This tilting plate sets the stroke of an axial piston pump, swinging from 0 to 17.5 degrees about a cross axis while nine slippers with 13 mm oil pockets circle at 40.5 mm radius on a face 12 mm behind that axis, seen from the pistons. They push with 46 kN at 280 bar, 23 mm off centre, into two bronze shells of 46 mm inside radius, 19 mm wide and 48.5 mm either side of the middle; pistons push with up to 17 kN on ball pins with 8 mm shanks, 76 mm out on both arms. A shaft passes through, 35 mm thick up to 18 mm behind the axis and 30.4 mm beyond, with a ball guide on it, of 26 mm radius about the middle of the axis and reaching 17 mm behind it, and a feedback bracket sits on one side, 60 mm from the middle, reaching 20 mm past the running face; 1,000 a year, running in oil.

Support close to the load matters most here. With runners at 48.5 mm, right behind the slippers, the plate bends under 46 x 25.5 x 71.5 / 97 = 860 Nm.

I choose ductile iron GJS-600, sand cast, because the runners, arms and opening come close to shape. It is nitrided, since face and runners both slide. 

The opening widens from 50 mm at the face to 63 mm at the back. A straight 50 mm hole would hit the shaft at full tilt.

A 1 mm jet on each side, 45 mm from the middle, lies in the slippers' path. On the delivery side, each passing pocket sends oil through it to a groove 4 mm wide and 0.8 mm deep in the runner. Shoulders inside the runners keep the plate between the shells, with 0.5 mm at each side.

The bracket gets a flat with two M6 threads. Cast on, it would stand in the way of lapping the face.

The part in CadQuery (millimetres):

```python
"""Swashplate."""

from math import acos, cos, degrees, hypot, radians, sin
import cadquery as cq

DRAFT = 1.5
BLEND = 2
SMALL_STOCK = 2
M6 = (6, 1)
SOLE = 12
JET_D = 1
CRADLE_R, RUNNER_Y, SWASH_R, SWASH_BACK, ARM_R, ARM_BACK = 46, 38.5, 63, 35, 76, 24
RUNNER_R = CRADLE_R - 0.05
OIL_Y, OIL_D, OIL_JET_L = 45, 3.5, 4  # each passing slipper feeds the runner under it through a jet and a drilling
OIL_GROOVE_W, OIL_GROOVE_H, OIL_GROOVE_ARC, OIL_CUTTER_D = 4, 0.8, (-6, 24), 32  # the shell covers the groove at any stroke
STUD_D = 8
LUG_Y = (-70, -60)
LUG_SCREWS = [(-8, 22), (8, 22)]


def polar(r, angle):
    return r * cos(radians(angle)), r * sin(radians(angle))


def spun(*corners):
    """The solid that a closed line of (diameter, z) sweeps about z."""
    profile = cq.Workplane("XZ").polyline([(d / 2, z) for d, z in corners]).close()
    return profile.revolve(360, (0, 0, 0), (0, 1, 0))


def tapped(thread, length):
    """A tapped hole's cutter, up from the origin."""
    d, pitch = thread
    drill_d, depth = d - pitch, length + 2 * pitch
    return spun((0, 0), (d, 0), (d, length), (drill_d, length), (drill_d, depth), (0, depth + 0.3 * drill_d))


def tangent_angle(radius, corner):
    return degrees(acos(corner[0] / hypot(*corner)) + acos(radius / hypot(*corner)))


def lobed(radius, corners):
    """A disc, with tangents out to an ear at each end of x whose corners are (±x, ±y)."""
    x, y = corners
    tx, ty = polar(radius, tangent_angle(radius, corners))
    outline = (
        cq.Workplane("XY")
        .moveTo(tx, -ty)
        .lineTo(x, -y)
        .lineTo(x, y)
        .lineTo(tx, ty)
        .threePointArc((0, radius), (-tx, ty))
        .lineTo(-x, y)
        .lineTo(-x, -y)
        .lineTo(-tx, -ty)
        .threePointArc((0, -radius), (tx, -ty))
        .close()
    )
    return cq.Sketch().face(outline.val()).vertices(">X or <X").fillet(8)


def swashplate_casting():
    """About the pivot; it parts at the running face."""
    face = SOLE - SMALL_STOCK
    back = [(-90, face), (90, face), (90, ARM_BACK - 1), (40, SWASH_BACK), (-40, SWASH_BACK), (-90, ARM_BACK - 1)]
    plate = cq.Workplane("XZ").polyline(back).close().extrude(SWASH_R + 1, both=True)
    # runners; the shoulders left inside them run between the shells
    sides = (
        cq.Workplane("YZ")
        .polyline([(RUNNER_Y - 5.5, face), (70, face), (70, 50), (RUNNER_Y - 4, 50)])
        .close()
        .extrude(60, both=True)
        .mirror("XZ", union=True)
    )
    runners = cq.Workplane("XZ").circle(CRADLE_R + SMALL_STOCK).extrude(SWASH_R + 1, both=True).intersect(sides)
    outline = (
        cq.Workplane("XY", origin=(0, 0, face))
        .placeSketch(lobed(SWASH_R, (ARM_R + 10, 9)))
        .extrude(40, taper=DRAFT)
    )
    return (
        plate.union(runners)
        .intersect(outline)
        .cut(spun((0, face), (49, face), (63, SWASH_BACK), (0, SWASH_BACK)))
        .edges("|X")
        .fillet(BLEND)
    )


def oil_cutter():
    """The sweep of the disc that cuts a runner's oil groove, about y = 0."""
    start, end = (90 - angle for angle in OIL_GROOVE_ARC)
    middle = (start + end) / 2
    inner = RUNNER_R - OIL_GROOVE_H
    outer = inner + OIL_CUTTER_D
    return (
        cq.Workplane("XZ")
        .moveTo(*polar(inner, start))
        .threePointArc(polar(inner, middle), polar(inner, end))
        .tangentArcPoint(polar(outer, end), relative=False)
        .threePointArc(polar(outer, middle), polar(outer, start))
        .tangentArcPoint(polar(inner, start), relative=False)
        .close()
        .extrude(OIL_GROOVE_W / 2, both=True)
    )


swashplate = swashplate_casting()
swashplate = swashplate.cut(cq.Workplane("XY").box(200, 200, SOLE, centered=(True, True, False)))  # running face
swashplate = swashplate.cut(
    cq.Workplane("XZ", origin=(0, -RUNNER_Y, 0))
    .circle(90)
    .circle(RUNNER_R)
    .extrude(40)
    .mirror("XZ", union=True)
)
swashplate = swashplate.cut(
    cq.Workplane("XY")
    .box(200, LUG_Y[1] - LUG_Y[0], 100, centered=(True, False, False))
    .translate((0, LUG_Y[0], 0))
)

# ball pins
swashplate = swashplate.cut(
    cq.Workplane("XY", origin=(0, 0, SOLE)).pushPoints([(-ARM_R, 0), (ARM_R, 0)]).circle(STUD_D / 2).extrude(18)
)

# oil grooves, oilways and oil jets
groove = oil_cutter()
oilway_end = RUNNER_R - (CRADLE_R - SOLE - OIL_JET_L)
oilway = spun((0, oilway_end - 0.3 * OIL_D), (OIL_D, oilway_end), (OIL_D, RUNNER_R), (0, RUNNER_R))
jet = cq.Workplane("XY", origin=(0, 0, SOLE)).circle(JET_D / 2).extrude(OIL_JET_L)
for y in (-OIL_Y, OIL_Y):
    for tool in (groove, oilway, jet):
        swashplate = swashplate.cut(tool.translate((0, y, 0)))

# lug screws
lug_screw = tapped(M6, 12).rotate((0, 0, 0), (1, 0, 0), -90)
for x, z in LUG_SCREWS:
    swashplate = swashplate.cut(lug_screw.translate((x, LUG_Y[1], z)))

result = swashplate
```
